This is the base of a small warehouse robot's welded frame; everything else on the frame is located from it. 200 a year, indoors.

Datum: plate centre, x lengthwise, y across.
- Underside 25 mm above the ground; edge inside a 2 mm band that follows an outline of 956 x 666 mm, corners R100
- Castors at (-362.5, ±190) and (362.5, ±245), sweeping a radius of 68 mm at plate height; their carriers' feet are 24 mm wide, 152 mm apart inside and 160 mm outside, lengthwise
- Drive wheels and their arms need all the room beyond y = ±222 for x within ±88
- Motors, 60 mm wide about x = 0, reach in to y = ±98 and drop to about 29 mm above the ground
- Posts 25 mm square at (±270, ±222), passing through; spring anchors with 16 mm spigots at (115, ±273); pivot brackets at (225, ±273)
- Eight small brackets for the body shell, each held by two M4 screws from above: at (-453.7, ±164 and ±180), (453.7, ±187 and ±203) and (±170 and ±186, ±308.7)
- Lidar post, held by four M4 screws from above at (-324 and -302, ±23)
- Equipment cabinet of 2 mm sheet, its two side walls 330 mm apart inside, each with a tenon 24 mm long about x = 415
- Hands and cables touch its edges

One flat laser-cut sheet of S235 can hold every locating hole in one cut, and it welds readily. I make it 4 mm thick, which gives an M4 thread more than five turns, so the small brackets need no nuts underneath.

The outline is 952 x 662 mm, to lie inside the band. Each castor gets a 150 mm opening, 7 mm clear of its sweep, with a 160.4 x 24.4 mm slot across it for the carrier's feet. Posts and spring anchors get holes with 0.2 mm play all round, so they locate themselves for welding. Two 6 mm pin holes place each pivot bracket.

The plate is cut away beyond y = ±222 for the wheels. The motors drop to the level of the plate's top face, so it is also cut away under them, to y = ±90. That leaves a waist 180 mm wide, which needs stiffening by other parts. The cut edges are chamfered 0.4 mm on both faces.

The part in build123d (millimetres):

```python
"""Floor plate, its underside on z = 0. The heights among the sizes below count from the ground."""

import math
from build123d import *

SIDES = (-1, 1)
CORNERS = [(end, side) for end in (-1, 1) for side in SIDES]
FRONT, REAR, LEFT, RIGHT = 180, 0, 270, 90  # headings of the body shell's four walls
SHELL_L, SHELL_W, SHELL_R = 956, 666, 100  # the body shell at its foot
FOOT_Z = 45
DRAFT = 1.5
WALL = 3.3  # mean thickness of the body shell; it is 5 where the small brackets stand, and their slots take up the difference
SHELL_SCREW_Z, SHELL_SCREW_FRONT, SHELL_SCREW_SIDE = 65, 172, 178
SHELL_SCREW_REAR = 195
POST_X, POST_Y = 270, 222
BAND_T = 2
NOTCH_X = 88
MOTOR_NOTCH_X, MOTOR_NOTCH_Y = 38, 90  # room for the motor as its wheel drops
NOTCH_Y = 222
PLATE_T = 4
EDGE_BREAK = 0.4  # on both faces, where hands and cables meet the cut edges
TUBE = 25
TENON_W = 24
TENON_PLAY = 0.2
JIG_PINS = [(-14, -12), (14, 12)]
JIG_HOLE = 6
BRACKET_SCREWS = [(-20.5, -8), (-20.5, 8)]
BRIDGE_SPAN = 152
CASTOR_X, CASTOR_Y, REAR_CASTOR_Y, CASTOR_HOLE = POST_X + TUBE / 2 + PLATE_T + BRIDGE_SPAN / 2, 190, 245, 150
CASTOR_H = 100
ROCKER_Y, ROCKER_T = 250, 10  # outer face of a drive wheel's arm, and its thickness
PIVOT_X = 225
SPRING_X = 115
ANCHOR_SPIGOT = 16
PIVOT_BEARING = (15, 32, 9)  # 6002-2RS
HOUSING_LIP = 5
SPACER_L = 38
COLLAR_L = 11
CLEVIS_GAP = 2 * COLLAR_L + 2 * PIVOT_BEARING[2] + SPACER_L
BEARING_Y = ROCKER_Y - ROCKER_T + HOUSING_LIP
CLEVIS_Y = BEARING_Y - COLLAR_L + CLEVIS_GAP / 2
CABINET_X = 358
CABINET_W = 330
CABINET_TENON = 57
CABINET_SLOT = 5
MAST_SCREW_X = -313
MAST_SCREWS = (22, 46)


def lean(z):
    """How far the wall has leant in at this height."""
    return (z - FOOT_Z) * math.tan(math.radians(DRAFT))


def upright(heading):
    """The upright plane that touches the foot of a wall: x along it, y the height, z outward."""
    out = Vector(1, 0, 0).rotate(Axis.Z, heading)
    return Plane(out * (SHELL_W if heading in (LEFT, RIGHT) else SHELL_L) / 2, Vector(0, 0, 1).cross(out), out)


def at_bracket(heading, along):
    """On z = 0 under the inside of a shell screw's hole, x outward."""
    return Location(upright(heading).from_local_coords((along, 0, -lean(SHELL_SCREW_Z) - WALL)), (0, 0, heading))


def at_castor(end, side):
    return Pos(end * CASTOR_X, side * (CASTOR_Y if end < 0 else REAR_CASTOR_Y), CASTOR_H)


def at_spring(side, z):
    """On a spring's axis, in line with the middle of the pivot, x outward."""
    return Location((SPRING_X, side * CLEVIS_Y, z), (0, 0, 90 * side))


def grid(pitch, at=(0, 0)):
    """The corners of a rectangle of holes, or its two ends if one pitch is 0."""
    return sorted({(at[0] + i * pitch[0] / 2, at[1] + k * pitch[1] / 2) for i in (-1, 1) for k in (-1, 1)})


SHELL_SCREWS = [(heading, s * along) for heading, along in ((FRONT, SHELL_SCREW_FRONT), (REAR, SHELL_SCREW_REAR), (LEFT, SHELL_SCREW_SIDE), (RIGHT, SHELL_SCREW_SIDE)) for s in SIDES]
POSTS = grid((2 * POST_X, 2 * POST_Y))
CASTOR_HOLES = [tuple(at_castor(*corner).position)[:2] for corner in CORNERS]
BRACKETS = [at_bracket(*screw) for screw in SHELL_SCREWS]
BRACKET_THREADS = [tuple((place * Pos(x, y)).position)[:2] for place in BRACKETS for x, y in BRACKET_SCREWS]
CLEVISES = [Location((PIVOT_X, s * CLEVIS_Y, 0), (0, 0, 90 * s)) for s in SIDES]
MAST_HOLES = grid(MAST_SCREWS, (MAST_SCREW_X, 0))


def floor_openings():
    with BuildSketch() as castors:
        with Locations(*CASTOR_HOLES):
            Circle(CASTOR_HOLE / 2)
            Rectangle(BRIDGE_SPAN + 2 * PLATE_T + 2 * TENON_PLAY, TENON_W + 2 * TENON_PLAY)  # for the feet of the castors' carriers
    with BuildSketch() as mortises:
        with Locations(*POSTS):
            Rectangle(TUBE + 2 * TENON_PLAY, TUBE + 2 * TENON_PLAY)
        with Locations(*grid((0, CABINET_W - 2 * TENON_PLAY + CABINET_SLOT), (CABINET_X + CABINET_TENON, 0))):
            Rectangle(TENON_W + 2 * TENON_PLAY, CABINET_SLOT)
        with Locations(*[at_spring(s, 0) for s in SIDES]):
            Circle(ANCHOR_SPIGOT / 2 + TENON_PLAY)
    return castors.sketch, mortises.sketch


castors, mortises = floor_openings()
with BuildPart() as floor:
    with BuildSketch():
        RectangleRounded(SHELL_L - 2 * BAND_T, SHELL_W - 2 * BAND_T, SHELL_R - BAND_T)
        with Locations(*grid((0, NOTCH_Y + SHELL_W))):
            RectangleRounded(2 * NOTCH_X, SHELL_W - NOTCH_Y, 10, mode=Mode.SUBTRACT)
        with Locations(*grid((0, MOTOR_NOTCH_Y + SHELL_W))):
            RectangleRounded(2 * MOTOR_NOTCH_X, SHELL_W - MOTOR_NOTCH_Y, 20, mode=Mode.SUBTRACT)
        add(castors, mode=Mode.SUBTRACT)
        add(mortises, mode=Mode.SUBTRACT)
    extrude(amount=PLATE_T)
    chamfer(floor.faces().filter_by(Plane.XY).edges(), EDGE_BREAK)
    with Locations(*CLEVISES), Locations(*JIG_PINS):
        Hole(JIG_HOLE / 2)
    with Locations(*MAST_HOLES, *BRACKET_THREADS):
        Hole(4 / 2)  # M4

result = floor.part
```
